A spring cylinder that balances a robot's arm hangs between two pins and pulls with 3 to 14.4 kN as the arm moves. Each end needs an eye that holds a sealed spherical roller bearing of 45 × 85 × 28 mm, centred on the line of pull. The eye joins a flat steel face square to that line, 75 mm from the pin's centre: the cylinder's 194 mm head at one end, a 70 mm rod at the other. There are 60 mm of room to each side of the line of pull. The joint must last for years of working moves. With two in each robot, that makes 1,200 a year.

One eye serves both ends, so the smaller face, 70 mm, sets the neck. At 42 mm across it leaves 14 mm all round for a weld. The pull gives 14,400 / 1,385 = 10 MPa in the neck. Its end has no bevel, so a fillet weld round it carries the pull. With a throat of 7 mm, which takes up 10 of the 14 mm, that is 14,400 / (π × 42 × 7) = 16 MPa, low enough for a welded joint under changing load. Cast steel can be welded and gives ring and neck in one piece.

The ring is 116 mm across and 46 mm wide, with about 15 mm of metal round the bearing. The mould leaves a 75 mm hole. From one side the face, the bearing's seat and a circlip groove are cut in a single set-up, so they are true to each other. The bearing goes in against a 9 mm shoulder and the circlip keeps it there. The pull is radial, so neither carries much. About four degrees of draft outside the ring and two in the hole let the pattern out.

In a sharp corner between neck and ring, steel can tear as it cools. So the neck flares into the ring at 45 degrees, with a round of 8 mm, and the inner corners that are left there are all blunter than 135 degrees. The flare ends nearly 3 mm short of the weld.

A flat end on the neck would have no draft and would drag in the mould. So the end slopes back by two degrees to both sides of the parting. A ridge across its middle meets the steel face, and at top and bottom there is a gap of 0.7 mm for the weld to bridge. That takes at most half a millimetre off the throat: 14,400 / (π × 42 × 6.5) = 17 MPa, still low. The eye could rock on its ridge, so a jig with a pin through the bore holds it square while it is welded.

CAD program (build123d, mm):

```python
"""Balancer eye."""

from collections import namedtuple
from math import acos, atan2, cos, hypot, pi, radians, sin, tan
from build123d import *

O, X, Y, Z = Vector(0, 0, 0), Vector(1, 0, 0), Vector(0, 1, 0), Vector(0, 0, 1)
CUT = Mode.SUBTRACT


def facing(at, out=Z, across=None):
    """The place at a point whose z points out."""
    return Location(Plane(Vector(at), x_dir=across or (Y if abs(out.X) > 0.9 else X), z_dir=out))


def both(size):
    return (-size, size)


Seat = namedtuple("Seat", "at out d height rough fit", defaults=(0, False))  # floor's middle; rough: the hole before
Flat = namedtuple("Flat", "at out length width along", defaults=(X,))
Rebate = namedtuple("Rebate", "at out size corner height width")  # a step of this width round a cored window
Scoop = namedtuple("Scoop", "at out size")  # a flat in a rear wall, cut from below by a disc, which runs out at both ends
Cone = namedtuple("Cone", "at out d depth")  # a countersink of 60 degrees in the mouth of a bore
Groove = namedtuple("Groove", "at out d width bore")
Channel = namedtuple("Channel", "at out d")  # for an O-ring in a face; d: inner wall
Slot = namedtuple("Slot", "at out width depth")  # round-ended, along x
PITCH = {4: 0.7, 5: 0.8, 6: 1, 8: 1.25, 10: 1.5, 12: 1.75, 16: 2, 20: 2.5, 24: 3}
DRILL_POINT, DISC = 0.3, 100
DRAFT = 2
STOCK = 4
LEAD_IN = 1
PRESS = 0.04
SHAFT_TAPER = 30
GLAND_WIDTH = 4
GLAND_DEPTH = 2.4
DOWEL_SLIDE = 2  # how much longer than wide a slot is


def tap_drill(d, pitch=None):
    return round(d - (pitch or PITCH[d]), 1)


Ring = namedtuple("Ring", "bore d width")
ROD_BEARING = Ring(45, 85, 28)
ROD_CLIP = Ring(75, 88.5, 3)
CLIP_PLAY = 0.15
Eye = namedtuple("Eye", "r width neck length bearing clip floor spigot")
BALANCER_EYE = Eye(58, 46, 42, 75, ROD_BEARING, ROD_CLIP, -14, 0)
LINK_TUBE = 34
LINK_WALL = 4
NECK_ROUND = 8  # in the corner where the neck flares into the ring


def polygon(corners):
    """A face through corners (u, v), or (u, v, radius) where they are rounded."""
    points, turns = [Vector(*c[:2]) for c in corners], []
    for k, (corner, p) in enumerate(zip(corners, points)):
        if len(corner) == 2:
            turns.append([p])
            continue
        a, b = (points[k - 1] - p).normalized(), (points[(k + 1) % len(points)] - p).normalized()
        half, r = acos(a.dot(b)) / 2, corner[2]
        turns.append([p + a * (r / tan(half)), p + (a + b).normalized() * (r / sin(half) - r), p + b * (r / tan(half))])
    return closed(turns)


def closed(turns):
    outline = []
    for turn, following in zip(turns, turns[1:] + turns[:1]):
        if len(turn) == 3:
            outline.append(Edge.make_three_point_arc(*turn))
        outline.append(Edge.make_line(turn[-1], following[0]))
    return Face(Wire(outline))


def belt(circles):
    """A face bounded by a belt that runs anticlockwise round circles (u, v, radius); a negative radius is a hollow."""
    leaves = [atan2(b[1] - a[1], b[0] - a[0]) - acos((a[2] - b[2]) / hypot(b[0] - a[0], b[1] - a[1])) for a, b in zip(circles, circles[1:] + circles[:1])]
    turns = []
    for k, (u, v, r) in enumerate(circles):
        wrap = (leaves[k] - leaves[k - 1]) % (2 * pi) - 2 * pi * (r < 0)
        turns.append([Vector(u + r * cos(t), v + r * sin(t)) for t in (leaves[k - 1] + wrap * f for f in (0, 0.5, 1))])
    return closed(turns)


def oblong(u0, u1, v0, v1, r):
    return polygon([(u0, v0, r), (u1, v0, r), (u1, v1, r), (u0, v1, r)])


def panel(size, r, less=0):
    return oblong(*both(size[0] / 2 - less), *both(size[1] / 2 - less), r)


def side(face, y, origin=O):
    """A sketch stood up in the XZ plane, or parallel to it."""
    return facing(origin + Y * y, -Y) * face


def pad(face, out, height, edge=0, draft=DRAFT):
    """A drafted boss on a sketch, its far edge rounded."""
    solid = Solid.extrude(face, out * height)
    if draft:
        walls = [f for f in solid.faces() if abs(f.normal_at().dot(out)) < 0.5]
        solid = solid.draft(walls, Plane(face.center(), z_dir=out), draft)
    return solid.fillet(edge, solid.faces().sort_by(Axis(O, out))[-1].edges()) if edge else solid


def cushion(face, half, edge=0, y=0):
    """A slab along the XZ plane, drafted to both sides."""
    return pad(side(face, y), Y, half, edge).fuse(pad(side(face, y), -Y, half, edge))


def spun(profile, at=O, out=Z):
    """The solid of a half section of (radius, height)."""
    return facing(at, out) * Solid.revolve(Plane.XZ * polygon(profile), 360, Axis.Z)


def rod(d, z0, z1, at=O, out=Z):
    return Solid.make_cylinder(d / 2, z1 - z0, Plane(facing(Vector(at) + out * z0, out)))


def block(xs, ys, zs):
    return Solid.make_box(abs(xs[1] - xs[0]), abs(ys[1] - ys[0]), abs(zs[1] - zs[0]), Plane((min(xs), min(ys), min(zs))))


def drilled_depth(holes):
    """How far the drill's full diameter goes."""
    return holes.depth + 3 * holes.pitch


def cutter(feature):
    """What one machined feature takes away."""
    if isinstance(feature, Flat):
        return [facing(feature.at, feature.out, feature.along) * block(both(feature.length / 2), both(feature.width / 2), (0, STOCK + 1))]
    if isinstance(feature, Rebate):
        return [facing(feature.at, feature.out) * Solid.extrude(panel(feature.size, feature.corner), Z * (feature.height + 1))]
    if isinstance(feature, Scoop):
        length, height = feature.size
        return [Solid.extrude(Pos(feature.at - Z * height / 2) * belt([(-DISC / 2, y, DISC / 2) for y in both(length / 2)]), Z * height)]
    if isinstance(feature, Cone):
        return [spun([(0, -feature.depth - 1), *[(feature.d / 2 + (feature.depth + z) * tan(radians(SHAFT_TAPER)), z) for z in (-feature.depth - 1, 1)], (0, 1)], feature.at, feature.out)]
    if isinstance(feature, Groove):
        return [rod(feature.d, 0, feature.width, feature.at, feature.out)]
    if isinstance(feature, Channel):
        r = feature.d / 2
        return [spun([(r, -GLAND_DEPTH), (r + GLAND_WIDTH, -GLAND_DEPTH), (r + GLAND_WIDTH, 1), (r, 1)], feature.at, feature.out)]
    if isinstance(feature, Slot):
        outline = belt([(x, 0, feature.width / 2) for x in both(DOWEL_SLIDE / 2)])
        return [facing(feature.at + feature.out, feature.out) * Solid.extrude(outline, -Z * (feature.depth + 1))]
    if isinstance(feature, Seat):
        r, h = feature.d / 2, feature.height
        mouth = [(r, h - LEAD_IN), (r + LEAD_IN + 0.5, h + 0.5), (0, h + 0.5)] if feature.fit else [(r, h + 1), (0, h + 1)]
        return [spun([(0, 0), (r, 0), *mouth], feature.at, feature.out)]
    r, core, deep = feature.d / 2, (tap_drill(feature.d, feature.pitch) if feature.pitch else feature.d) / 2, drilled_depth(feature)
    end = [(0, -feature.depth)] if feature.through else [(core, -feature.depth), (core, -deep)] * bool(feature.pitch) + [(0, -deep - 2 * core * DRILL_POINT)]
    return [spun([(0, 1), (r, 1), (r, -feature.depth), *end], p, feature.out) for p in feature.points]


def machine(features):
    if features:
        add([solid for feature in features for solid in cutter(feature)], mode=CUT)


def faced(at, out, d, rough=0):
    return Seat(at, out, d, STOCK, rough)


def bore(mouth, out, d, depth, rough=None):
    """A fitted seat with its lead-in, cut to the diameter given."""
    return Seat(mouth - out * depth, out, d, depth, d - 2 * STOCK - 4 if rough is None else rough, True)


def bearing_seat(mouth, out, depth, bearing, width, clip):
    """A seat that holds outer rings between a shoulder and a circlip."""
    return [bore(mouth, out, bearing.d - PRESS / 2, depth, clip.bore - 6), Groove(mouth - out * (depth - width), out, clip.d, clip.width + CLIP_PLAY, bearing.d)]


def eye_cuts(eye):
    top = Z * eye.width / 2
    return [faced(top, Z, 2 * eye.r + 2, eye.clip.bore - 4), *bearing_seat(top, Z, eye.width / 2 - eye.floor, eye.bearing, eye.bearing.width, eye.clip)]


def eye_casting(eye):
    half, lean = eye.width / 2, eye.width / 2 * tan(radians(2 * DRAFT))
    root, slope = (eye.r + 1 + eye.neck / 2) / 2, tan(radians(DRAFT))  # the flare of 45 degrees starts inside the ring
    low, high = 1 - half, half + STOCK - 2  # it stays just within the ring's cast faces
    outline = [(0, low), (eye.length + low * slope, low), (eye.length, 0), (eye.length - high * slope, high), (0, high)]  # the neck's end is drafted from the parting
    with BuildPart() as casting:
        add(spun([(0, -half), (eye.r - lean, -half, 4), (eye.r, 0), (eye.r - lean, half + STOCK - 1, 4), (0, half + STOCK - 1)]))
        add(spun([(0, root), (root, root), (eye.neck / 2, eye.r + 1, NECK_ROUND), (eye.neck / 2, eye.length + 1), (0, eye.length + 1)], O, X)
            & Solid.extrude(side(polygon(outline), -eye.r), Y * 2 * eye.r))
        if eye.spigot:
            add(rod(LINK_TUBE - 2 * LINK_WALL - 1, 0, eye.length + eye.spigot, O, X))  # centres the tube and backs the weld
            add(Rot(90, 0, 0) * cushion(belt([(0, 0, eye.r - 4), (eye.length - 19, 0, 11)]), 11, 7))  # blends the neck into the eye
        add(spun([(0, -eye.width), (eye.clip.bore / 2 + lean, -eye.width), (eye.clip.bore / 2, 0), (eye.clip.bore / 2 + lean, eye.width), (0, eye.width)]), mode=CUT)
    return casting.part


eye = BALANCER_EYE

with BuildPart() as piece:
    add(eye_casting(eye))
    machine(eye_cuts(eye))

result = piece.part
```
